- In a short circuit, a magnet round one pole's conductor pulls this hinged part, which must trip the breaker at once, between 800 and 1,200 A.
- Datum: hinge axis. Left is toward the conductor, up is toward the breaker's front; mm.
- Magnet yoke: two cheeks 2 thick, 15 over the outside, carrying a 2 mm hinge pin. Their pole edges start 6.6 left and 8.1 down, run to 22 down and slope 8.5° further left.
- Rest stop: a 2 mm pin between the cheeks, 2.8 left, 4.8 down.
- Rivet heads between the cheeks reach to 7.5 left, at 12.5 and 18.5 down.
- Return spring: on the hinge pin, 4.7 long, 30 N mm.
- Trip bar: axis 6.5 up. Its paddle, 8 wide, faces left at 3.1 left, from 11.5 up. It must turn 8°.
- An adjusting screw crosses above, its underside 14 up.
- 300,000 a year.

The part closes a magnetic path at one end and strikes a paddle at the other, so it is a flat lever of soft steel. DC01 sheet, 1.5 mm thick, conducts the field and bends easily. A progressive die blanks it and bends up both ears, which are then drilled in line so that it swings freely. It is zinc plated.

The lower end is 15 mm wide, to bridge both cheeks, and meets 6.2 mm of their edges. From the rest stop it swings 8.5° and lands flat on the slope. The spring's 30 N mm must be overcome by about 30 / 12.9 = 2.3 N at the poles.

The ears are 10.6 mm over the outside and leave 0.2 mm a side between the cheeks.

The tail is 5.2 mm wide and ends 13 mm up, at rest 1 mm below the adjusting screw. Its end moves 2.0 mm, of which 0.7 mm is free. The other 1.3 mm acts 6.5 mm from the trip bar's axis and turns it about 11°, against the 8° needed.

The part in build123d (millimetres):

```python
"""Armature."""

from build123d import *

WIDTH = 75
PLAY = 0.2
PIN_PLAY = 0.1
SIDES = (-1, 1)
BEND_R = 1
RIVET_D = 2
MAGNET_W = 15
MAGNET_T = 2
ARMATURE_T = 1.5
ARMATURE_FACE = -3.8
EAR_R = 2.9
ARMATURE_Y = MAGNET_W / 2 - MAGNET_T - PLAY


def mirrored(half):
    """Corners (x, y, radius) of one half, closed by their image in the x axis."""
    return half + [(x, -y, r) for x, y, r in reversed(half)]


ARMATURE_HALF = [(-16, -MAGNET_W / 2, 0.8), (-9.8, -MAGNET_W / 2, 0.8), (-9.8, -5, 0.6), (-5.5, -2.6, 2), (-EAR_R, -2.6, 0.6),  # (z, y, radius)
                 (-EAR_R, -ARMATURE_Y, 0), (EAR_R, -ARMATURE_Y, 0), (EAR_R, -2.6, 0.6), (13, -2.6, 0.8)]
CUT = Mode.SUBTRACT
UPRIGHT = Plane((0, 0, 0), x_dir=(0, 0, 1), z_dir=(1, 0, 0))


def rounded(corners):
    with BuildSketch() as sketch:
        Polygon(*[c[:2] for c in corners], align=None)
        for x, y, radius in corners:
            if radius:
                fillet(sketch.vertices().sort_by_distance((x, y))[0], radius)
    return sketch.sketch


def plate(plane, corners, thickness, holes=(), mode=Mode.ADD):
    """Extrudes an outline with its holes (place, diameter) to both sides of a plane."""
    with BuildSketch(plane) as sketch:
        add(rounded(corners))
        for place, diameter in holes:
            with Locations(place):
                Circle(diameter / 2, mode=CUT)
    extrude(sketch.sketch, amount=thickness / 2, both=True, mode=mode)


def bent(plane, line, thickness, radius, width):
    """Extrudes a strip that is bent along its middle line, with that inside radius."""
    with BuildSketch(plane) as sketch:
        with BuildLine():
            FilletPolyline(*line, radius=radius + thickness / 2)
        trace(line_width=thickness)
    extrude(sketch.sketch, amount=width / 2, both=True)


x, y = ARMATURE_FACE - ARMATURE_T / 2, ARMATURE_Y - ARMATURE_T / 2
with BuildPart() as armature:
    plate(UPRIGHT.offset(x), mirrored(ARMATURE_HALF), ARMATURE_T)
    with Locations(*[(x, j * ARMATURE_Y, 0) for j in SIDES]):
        Box(2 * ARMATURE_T, 2 * (ARMATURE_T + BEND_R), 2 * EAR_R, mode=CUT)
    bent(Plane.XY, [(EAR_R, -y), (x, -y), (x, y), (EAR_R, y)], ARMATURE_T, BEND_R, 2 * EAR_R)
    fillet(armature.edges().filter_by(Axis.Y).group_by(Axis.X)[-1], EAR_R - 0.1)
    Cylinder((RIVET_D + PIN_PLAY) / 2, WIDTH, rotation=(90, 0, 0), mode=CUT)

result = armature.part
```
